Cables from a drag chain end in a small junction box on top of a linear axis. Design its body; a separate hood closes top, front and chain side. Datum: the axis's top face, its back edge (y forwards), and the left base thread (x to the right).

- Base threads M3 at x 0 and 45, y 9. Nut strip in a T-slot: M3 at x 6.5 and 25.5, y 18.
- Motor left of x −33. Chain link right of x 67, its cable comb from x 55, 3 mm up.
- Stay ahead of the back edge, within 55 mm of it and below 90 mm height, where the chain returns.
- Circuit board 40 × 36 mm on four 4.2 mm press-in standoffs, 14 × 28 mm apart.
- Towards the motor: one M15 and two M12 panel sockets, a 10 mm grommet, two M5 earth studs.
- The hood's M3 screws must come from outside.
- Plugs are pushed by hand. Indoors.
- 500 a year.

Everything that is pushed or pulled sits on the end towards the motor, so that wall has to be stiff. I fold the tray from 2 mm steel in three bends: floor with front flange, tall back wall, and the end wall. The back wall runs on over the end wall's edge, with a 0.4 mm seam. Left open, that seam would leave the end wall on its bend alone whenever the hood is off: 100 N on the upper M12 socket, 50 mm above the row of the grommet's and earth holes, puts 5000 N mm on 23.7 × 2² / 6 = 15.8 mm³. That is 316 MPa, and mild steel yields at 280 or less. So three TIG welds, each 12 mm long, go through the seam from outside and tie the end wall to the back wall. The socket sits 30 mm from the seam. Even if the welds took all of its 3000 N mm and the bend none, 3 × 12 × 2² / 6 = 24 mm³ would see 125 MPa, and the softest mild sheet yields at about 140. Plugs can therefore be pushed and pulled with the hood off; with it on, its two screws hold the wall's top as well. The welds keep clear of the sockets' nuts and end 1 mm below the hood's lip, so they need no grinding.

The tray is 86 mm long, 42 mm deep and 82 mm high, which leaves 8 mm under the returning chain and 1 mm to the back edge. Only the chain side and the top are fully open. The front flange is just 15 mm high, so the board and the plugs on it can be reached from the front with the hood off. The 2 mm floor passes below the chain's comb.

The end wall carries a 15.3 mm and two 12.3 mm socket holes, the grommet's hole and two earth holes. Threads for the hood are tapped straight into the sheet, four turns of M3. Laser cutting makes all the plain openings in the flat. The four standoff holes lie 0.9 mm from the bends, which would pull them oval, so they are drilled and reamed to 4.17 mm after folding. Zinc plating finishes it.

CAD program (OpenSCAD, mm):

```openscad
// Chain tray. z is 0 on the axis's top face; y runs backwards and is 83 at the back edge; the left base thread is at x -87.

$fn = 96;
eps = 0.01;

STRIP_PITCH = 19;
CLIP_H = 9;
WING_H = 71;
SLOT_H = 18;
ADAPTER_T = 12;
X_BACK = ADAPTER_T + WING_H;
SHEET_T = 2;
MOTOR_CABLE_D = 4.8;
BOX_LEFT = -108;
BOX_RIGHT = -22;
BOX_FRONT = 40;
TRAY_BACK = X_BACK - 1;
BOX_H = 82;
TRAY_LIP = 15;
CORNER_GAP = 0.5;  // the bends' reliefs
SEAM = 0.4;        // the gap where two walls meet
BOX_Y = (BOX_FRONT + TRAY_BACK) / 2;
SLOT_Y = X_BACK - SLOT_H;
FLANGE_X = BOX_LEFT + 2 * SHEET_T + CORNER_GAP;
HOOD_T = 1;
HOOD_SCREWS_X = [-95, -35];
HOOD_SCREW_EDGE = 10;
LIP_SCREW_Y = 10;
LIP_SCREW_DROP = 5.5;
HOOD_THREAD = 3;
TRAY_SCREWS_X = [-87, -42];
BOARD_X = -71;
BOARD_HOLE_X = 7;
BOARD_HOLE_Y = 14;
STANDOFF_PRESS_D = 4.17;
GROMMET_D = 10;
GROMMET_Z = 13.5;
EARTH_Y = 47.5;
EARTH_Z = 27;
MAIN_EARTH_Z = 12;
// y, z, diameter
POWER_PORT = [68, 33, 15];     // M15 x 1, 3 + earth + 2
ENCODER_PORT = [50, 63, 12];   // M12 D to IEC 61076-2-101
SIGNAL_PORT = [70, 56, 12];    // M12 A to IEC 61076-2-101
PANEL_PORTS = [POWER_PORT, ENCODER_PORT, SIGNAL_PORT];
PORT_PLAY = 0.3;
CLEARANCE_M3 = 3.4;
CLEARANCE_M5 = 5.5;
BOTH = [-1, 1];

TRAY_STRIP_X = BOARD_X;
WALL_HOLES = [
    [BOX_Y, GROMMET_Z, GROMMET_D],
    for (z = [EARTH_Z, MAIN_EARTH_Z]) [EARTH_Y, z, CLEARANCE_M5],
    for (port = PANEL_PORTS) [port[0], port[1], port[2] + PORT_PLAY]
];  // y, z, diameter in the end wall
WALL_ROOT = 2 * SHEET_T + CORNER_GAP;
END_WALL_BACK = TRAY_BACK - SHEET_T - SEAM;
END_WALL_H = BOX_H - HOOD_T;
WELD_L = 12;
WELDS_Z = [16, 38, 60];  // clear of the sockets' nuts and of the hood's lip

// Points of a quarter bend about c, from angle a to angle b
function arc(c, r, a, b, n = 24) =
    [for (i = [0:n]) let (w = a + (b - a) * i / n) c + r * [cos(w), sin(w)]];

// Bends have an inside radius of SHEET_T and an outside radius of twice that
module tray_section() {
    r = 2 * SHEET_T;
    front = [BOX_FRONT + r, r];
    back = [TRAY_BACK - r, r];
    polygon(concat(
        [[BOX_FRONT, TRAY_LIP]],
        arc(front, r, 180, 270),
        arc(back, r, 270, 360),
        [[TRAY_BACK, BOX_H], [TRAY_BACK - SHEET_T, BOX_H]],
        arc(back, SHEET_T, 360, 270),
        arc(front, SHEET_T, 270, 180),
        [[BOX_FRONT + SHEET_T, TRAY_LIP]]
    ));
}

module root_section() {
    r = 2 * SHEET_T;
    centre = [BOX_LEFT + r, r];
    polygon(concat(
        [[BOX_LEFT, WALL_ROOT + eps]],
        arc(centre, r, 180, 270),
        [[FLANGE_X + eps, 0], [FLANGE_X + eps, SHEET_T]],
        arc(centre, SHEET_T, 270, 180),
        [[BOX_LEFT + SHEET_T, WALL_ROOT + eps]]
    ));
}

module end_wall_section() {
    difference() {
        translate([BOX_FRONT + SEAM, WALL_ROOT])
            square([END_WALL_BACK - BOX_FRONT - SEAM, END_WALL_H - WALL_ROOT]);
        for (h = WALL_HOLES)
            translate([h[0], h[1]]) circle(d = h[2]);
    }
}

module sheet_hole(d) {
    translate([0, 0, -eps]) cylinder(d = d, h = SHEET_T + 2 * eps);
}

module hood_screw_holes() {
    // front
    for (x = HOOD_SCREWS_X)
        translate([x, BOX_FRONT, HOOD_SCREW_EDGE])
            rotate([-90, 0, 0]) sheet_hole(HOOD_THREAD);
    // lip
    for (side = BOTH)
        translate([BOX_LEFT, BOX_Y + side * LIP_SCREW_Y, BOX_H - LIP_SCREW_DROP])
            rotate([0, 90, 0]) sheet_hole(HOOD_THREAD);
}

module tray_holes() {
    // base
    for (x = TRAY_SCREWS_X)
        translate([x, X_BACK - CLIP_H, 0]) sheet_hole(CLEARANCE_M3);
    // slot
    for (side = BOTH)
        translate([TRAY_STRIP_X + side * STRIP_PITCH / 2, SLOT_Y, 0]) sheet_hole(CLEARANCE_M3);
    // standoff
    for (a = BOTH, b = BOTH)
        translate([BOARD_X + a * BOARD_HOLE_X, BOX_Y + b * BOARD_HOLE_Y, 0])
            sheet_hole(STANDOFF_PRESS_D);
    hood_screw_holes();
}

difference() {
    union() {
        // front flange, floor and back wall
        translate([FLANGE_X, 0, 0])
            rotate([90, 0, 90])
                linear_extrude(BOX_RIGHT - FLANGE_X) tray_section();
        // the back wall runs on over the end wall's edge
        translate([BOX_LEFT, TRAY_BACK - SHEET_T, WALL_ROOT])
            cube([FLANGE_X - BOX_LEFT + eps, SHEET_T, BOX_H - WALL_ROOT]);
        // root of the end wall
        translate([0, TRAY_BACK - 2 * SHEET_T, 0])
            rotate([90, 0, 0])
                linear_extrude(TRAY_BACK - BOX_FRONT - 4 * SHEET_T) root_section();
        // end wall
        translate([BOX_LEFT, 0, 0])
            rotate([90, 0, 90])
                linear_extrude(SHEET_T) end_wall_section();
        // welds through the seam tie the end wall to the back wall
        for (z = WELDS_Z)
            translate([BOX_LEFT, END_WALL_BACK - eps, z])
                cube([SHEET_T, SEAM + 2 * eps, WELD_L]);
    }
    tray_holes();
}
```
